- The output of a welding robot: torch sets bolt to it, and their cable passes through a 40 mm way.
- Datum: wrist centre, forward positive. The torch face lies at 100 mm.
- Torch sets bring six M4 screws on a 66 mm circle, from 0°, which enter by 6 mm; a 4 mm pin on that circle at 90°; and a 39.9 mm spigot, 6 mm long.
- Behind is a gear with its front face at 63 mm and six M4 threads on a 51 mm circle, from 30°. M4 x 35 screws may enter it by 5 mm.
- Bearing inner ring: 60 mm bore, from 59 to 67 mm. The gear fills the rear half; the ring must be clamped between both.
- Lip seal for a 65 mm shaft, at about 81 mm. The fixed nose ends at 87 mm and has a 5 mm zero slot at 30°, from 39.5 mm outward.
- 6 kg payload, 22 N m peak. 500 a year.

One steel piece has to be bearing seat, seal track and torch face. 42CrMo4 lets me harden the track by induction and leave the rest tough enough for M4 threads. It is turned, drilled and blackened; track and bearing seat are ground in one holding, so the lip runs true to the bearing.

The 60.005 mm seat starts at 63.2 mm, which leaves 0.2 mm to the gear. A 65 mm shoulder at 67 mm then presses on the bearing ring when the screws are drawn up. The same 65 mm runs on to 88 mm as the seal track.

The front disc is 86 mm across and 12 mm thick, deep enough for blind torch threads. Counterbores 7 mm deep leave 30 mm under the clamp screws' heads and sink them below the torch face. They stand 30° from the torch threads, so the two circles do not break into each other. A 5 mm notch through the disc's edge at 30° lines up with the zero slot in the nose, and the axis is at zero when a plain 5 mm pin enters both. This sets the disc's size: in the slot the pin stands from 39.5 mm outward, just where a disc of 79 mm would end, and would miss the notch. At 86 mm the notch holds the pin at its full width, 42 mm from the axis, with 1 mm of disc beyond.

The part in CadQuery (millimetres):

```python
"""Tool flange."""

import math
import cadquery as cq

FLANGE_X = 100
LEAD = 0.5  # lead-in chamfer
PITCH = 0.7  # M4
CLEARANCE = 4.5
COUNTERBORE = 8
NIP = 0.2  # stays open between two pieces whose screws clamp a bearing's ring
MARK_WIDTH = 5  # zero marks: an axis is at zero when a blade or pin of 5 mm enters both of its marks
POINT = 140  # of carbide drills

NOSE_FRONT = 87
HOSE_WAY = 40
J6_BEARING, J6_BEARING_X = (60, 76, 8), 59  # crossed roller
NOSE_SEAL = (65, 75, 7)
FLANGE_D = 86  # its notch holds a pin of 5 mm at full width, 42 mm from the axis, where the nose's zero slot takes it
MARK_INNER, MARK_OUTER, MARK_ANGLE = 39, 43, 30
RING_FACE, J6_SEAT = J6_BEARING_X + 4, J6_BEARING[0] + 0.005
SHOULDER = J6_BEARING_X + J6_BEARING[2]
FLANGE_BOLT_CIRCLE, FLANGE_BOLT_GRIP = 51, 30
TORCH_CIRCLE = 66
TORCH_BOLT, TORCH_BOLT_LENGTH, TORCH_BOLT_GRIP = 4, 45, 39
TOOL_DOWEL, TOOL_DOWEL_DEPTH, TOOL_DOWEL_LEAD = 4, 6, 0.3  # 4 H7

# Turned body
seat = (
    cq.Workplane("XY", origin=(0, 0, RING_FACE + NIP))
    .circle(J6_SEAT / 2)
    .extrude(SHOULDER - RING_FACE - NIP)
    .faces("<Z")
    .edges()
    .chamfer(LEAD)
)
neck = (
    cq.Workplane("XY", origin=(0, 0, SHOULDER))
    .circle(NOSE_SEAL[0] / 2)
    .extrude(NOSE_FRONT + 1 - SHOULDER)
    .faces("<Z")
    .edges()
    .chamfer(LEAD)
)
plate = (
    cq.Workplane("XY", origin=(0, 0, NOSE_FRONT + 1))
    .circle(FLANGE_D / 2)
    .extrude(FLANGE_X - NOSE_FRONT - 1)
    .edges("%CIRCLE")
    .chamfer(LEAD)
)
flange = (
    seat.union(neck)
    .union(plate)
    .faces(">Z")
    .workplane()
    .hole(HOSE_WAY)
    .edges(cq.selectors.RadiusNthSelector(0))
    .chamfer(LEAD)
)

# Tapping hole of the torch's screws, with its drill point
thread = TORCH_BOLT_LENGTH - TORCH_BOLT_GRIP + 2 * PITCH
drilled = thread + 2 * PITCH
core = TORCH_BOLT - PITCH
point = core / 2 / math.tan(math.radians(POINT / 2))
tapped = (
    cq.Workplane("XZ")
    .polyline([
        (0, -drilled - point),
        (core / 2, -drilled),
        (core / 2, -thread),
        (TORCH_BOLT / 2, -thread),
        (TORCH_BOLT / 2, 0),
        (0, 0),
    ])
    .close()
    .revolve(360, (0, 0), (0, 1))
    .val()
)

mark_radius = (MARK_INNER + MARK_OUTER) / 2
mark_centre = (
    mark_radius * math.cos(math.radians(MARK_ANGLE)),
    mark_radius * math.sin(math.radians(MARK_ANGLE)),
)

# Holes and zero mark, all from the front face
result = (
    flange.faces(">Z")
    .workplane()
    .polarArray(FLANGE_BOLT_CIRCLE / 2, 30, 360, 6)
    .cboreHole(CLEARANCE, COUNTERBORE, FLANGE_X - RING_FACE - FLANGE_BOLT_GRIP)
    .polarArray(TORCH_CIRCLE / 2, 0, 360, 6)
    .eachpoint(lambda loc: tapped.moved(loc), True, "cut")
    .pushPoints([(0, TORCH_CIRCLE / 2)])
    .cskHole(TOOL_DOWEL, TOOL_DOWEL + 2 * TOOL_DOWEL_LEAD, 90, TOOL_DOWEL_DEPTH)
    .pushPoints([mark_centre])
    .slot2D(MARK_OUTER - MARK_INNER + MARK_WIDTH, MARK_WIDTH, MARK_ANGLE)
    .cutBlind(-(FLANGE_X - NOSE_FRONT - 0.5))
)
```
